A plastic lid, 237 mm wide, swings through 90° on a laboratory shaker, and this part joins it to two 5 mm pins and stops it when upright. Measured from the pin axis, the lid's rear wall has its inner face 2.6 mm in front, with 3.4 mm screw holes at x ±104, height 26, and x ±60, height 16 mm, and is cut away below height 10 mm across the hinges; the pins project 9 mm on each side of 6 mm posts at x ±94, and each post has a nose that reaches 8.5 mm from the axis to support the opened lid. A cable cover 23 mm wide fastens at heights 6 and 27 mm on the centre line. Someone may push the open lid with 50 N, 197 mm from the pins. Stay within 225 mm of width and 38 mm of height. Yearly need: 1,500.

The stop's short lever sets the load. A push of 50 N x 197 mm against noses 8.5 mm from the axis puts 1.16 kN on the pins. I share it among four knuckles, one on each side of each post, at 290 N each.

The knuckles are 9 mm wide and curled from the same 2 mm sheet, so there is no weld. The leaf works hardest over each nose: 580 N x 8.5 mm across a knuckle pair 24.6 mm wide gives up to 300 MPa, which calls for S355. The curl's 5.2 mm bore runs freely on the pin.

Between each pair, a 6.6 mm slot clears the post by 0.3 mm a side. It ends 5.3 mm from the axis, so the metal beyond it lands on the nose and forms the stop.

The leaf is 218 mm long to spread the load over the plastic wall. Its 4.2 mm holes take pressed-in nuts and standoffs, because 2 mm is too thin for a good M3 thread.

CAD program (FreeCAD, mm):

```python
"""Hinge plate, laid flat: y is the height from the pin axis, and z points into the lid from the rear wall's inner face, so the pin axis lies at y = 0, z = -2.6."""

import FreeCAD as App
import Part
from FreeCAD import Vector

PLATE_T = 6  # hinge posts
CLINCH_HOLE = 4.2


def both_sides(*points):
    return [(side * x, y) for x, y in points for side in (-1, 1)]


HINGE_X = 94
KNUCKLE_R = 2.6
KNUCKLE_W = 9
KNUCKLE_GAP = 0.3
CURL = 280
LEAF_W, LEAF_T, LEAF_FOOT, LEAF_TOP, STOP_GAP = 218, 2, 3, 33, 5.3
LEAF_SCREWS = both_sides((104, 26), (60, 16))
COVER_W = 23
COVER_SCREWS = [(0, 6), (0, 27)]


def knuckles():
    return [side * HINGE_X + way * (PLATE_T / 2 + KNUCKLE_GAP + KNUCKLE_W / 2) for side in (-1, 1) for way in (-1, 1)]


leaf = Part.makeBox(LEAF_W, LEAF_TOP - LEAF_FOOT, LEAF_T, Vector(-LEAF_W / 2, LEAF_FOOT, 0))
feet = [Part.makeBox(KNUCKLE_W, LEAF_FOOT, LEAF_T, Vector(x - KNUCKLE_W / 2, 0, 0)) for x in knuckles()]
# metal round the lower standoff
feet.append(Part.makeBox(COVER_W, LEAF_FOOT, LEAF_T, Vector(-COVER_W / 2, 0, 0)))
leaf = leaf.multiFuse(feet).removeSplitter()

# the slot's end lands on the post's nose
slot_w = PLATE_T + 2 * KNUCKLE_GAP
cuts = [
    Part.makeBox(slot_w, 2 * STOP_GAP, LEAF_T + 2, Vector(x - slot_w / 2, y - STOP_GAP, -1))
    for x, y in both_sides((HINGE_X, 0))
]
cuts += [Part.makeCylinder(CLINCH_HOLE / 2, LEAF_T + 2, Vector(x, y, -1)) for x, y in LEAF_SCREWS + COVER_SCREWS]
leaf = leaf.cut(cuts)

curls = []
for x in knuckles():
    x0, x1 = x - KNUCKLE_W / 2, x + KNUCKLE_W / 2
    profile = Part.makePolygon([
        Vector(x0, 0, 0),
        Vector(x1, 0, 0),
        Vector(x1, 0, LEAF_T),
        Vector(x0, 0, LEAF_T),
        Vector(x0, 0, 0),
    ])
    curls.append(Part.Face(profile).revolve(Vector(0, 0, -KNUCKLE_R), Vector(1, 0, 0), CURL))

result = leaf.multiFuse(curls).removeSplitter()
Part.show(result)
```
